On the back of a brooch, this fixed part holds a small turning lock and guides the pin into it. The lock is a roller 2.0 mm in diameter and 2.1 mm long, its axis along the pin and 1.4 mm above the frame, with a 0.9 mm thick fin at mid-length that swings through 90 degrees and should come to rest 0.75 mm below the axis at both ends. The 0.9 mm pin springs away from the frame with up to 1.6 N, comes down beside the part and must slide in sideways from the brooch's lower side, and a tug on the brooch adds 2.5 N away from that opening; the part stands in a seat 0.15 mm deep, has 3 mm of room along the pin, and is made 300 times a year.

The roller has to go in and then never come out, so the part is a foot with two horns. They are milled straight on a nickel silver bar end, and curled over the roller once it is in place. Nickel silver takes that bend and still holds its shape.

Closed, the horns are 1.8 mm in outer radius, so 0.8 mm thick round the 2.0 mm bore. They reach 1.1 mm past the axis towards the opening, over the pin. A 1.0 mm slit between them clears the fin, and its floor, 0.75 mm below the axis, is the stop at both ends.

On the open side a shelf at that same level runs out 1.6 mm, 0.5 mm further than the horns. The pin comes down on it and slides in; the mouth between shelf and horn tips is about 1.26 mm high. The foot's lower edges are chamfered 0.4 mm and stand in the seat.

The model, in FreeCAD:

```python
"""Catch. The origin is on the roller's axis, 1.4 above the frame; X points to the opening, Y away from the frame, and Z runs along the pin."""

import math

import FreeCAD as App
import Part
from FreeCAD import Vector

CATCH_H = 1.4
CATCH_R = 1.8
CATCH_W = 2.1
CATCH_SLIT = 1
HORN_X, HORN_ANGLE, HORN_BEVEL = 1.1, 25, 0.9  # two horns reach over the pin, which enters from the side
LIP, SHELF, FOOT_CHAMFER = 0.75, 1.6, 0.4
SINK = 0.15
ROTOR_D = 2


def catch_outline(closed):
    """Before they are curled over the rotor, the horns stand upright."""
    hub, base = ROTOR_D / 2, -CATCH_H - SINK
    foot = [
        Vector(0, 0, 0),
        Vector(0, -LIP, 0),
        Vector(SHELF, -LIP, 0),
        Vector(SHELF, base + FOOT_CHAMFER, 0),
        Vector(SHELF - FOOT_CHAMFER, base, 0),
        Vector(-CATCH_R + FOOT_CHAMFER, base, 0),
        Vector(-CATCH_R, base + FOOT_CHAMFER, 0),
        Vector(-CATCH_R, 0, 0),
    ]
    if closed:
        sweep = math.acos(-HORN_X / CATCH_R)
        middle, end = math.pi - sweep / 2, math.pi - sweep
        horn_end = Vector(CATCH_R * math.cos(end), CATCH_R * math.sin(end), 0)
        arc = Part.Arc(
            foot[-1],
            Vector(CATCH_R * math.cos(middle), CATCH_R * math.sin(middle), 0),
            horn_end,
        ).toShape()
        mouth = Part.makePolygon(
            [horn_end, Vector(HORN_X, HORN_X * math.tan(math.radians(HORN_ANGLE)), 0), foot[0]]
        )
        return Part.Wire(Part.makePolygon(foot).Edges + [arc] + mouth.Edges)
    top = math.radians(180 - HORN_ANGLE) * (CATCH_R + hub) / 2
    return Part.makePolygon(
        foot
        + [
            Vector(-CATCH_R, top - HORN_BEVEL, 0),
            Vector(-HORN_X / math.cos(math.radians(HORN_ANGLE)), top, 0),
            Vector(-hub, top, 0),
            Vector(-hub, 0, 0),
            foot[0],
        ]
    )


closed = True

catch = Part.Face(catch_outline(closed)).extrude(Vector(0, 0, CATCH_W))
catch.translate(Vector(0, 0, -CATCH_W / 2))
catch = catch.cut(Part.makeCylinder(ROTOR_D / 2, 2 * CATCH_W, Vector(0, 0, -CATCH_W)))

# the foot narrows along the pin too
for side in (-1, 1):
    y, z = -CATCH_H - SINK, side * CATCH_W / 2
    diamond = Part.makePolygon(
        [
            Vector(-2 * CATCH_R, y + FOOT_CHAMFER, z),
            Vector(-2 * CATCH_R, y, z + FOOT_CHAMFER),
            Vector(-2 * CATCH_R, y - FOOT_CHAMFER, z),
            Vector(-2 * CATCH_R, y, z - FOOT_CHAMFER),
            Vector(-2 * CATCH_R, y + FOOT_CHAMFER, z),
        ]
    )
    catch = catch.cut(Part.Face(diamond).extrude(Vector(4 * CATCH_R, 0, 0)))

# slit for the rotor's fin
slit = Part.makeBox(
    4 * CATCH_R, 3 * CATCH_R, CATCH_SLIT, Vector(-2 * CATCH_R, -LIP, -CATCH_SLIT / 2)
)

result = catch.cut(slit).removeSplitter()
Part.show(result)
```
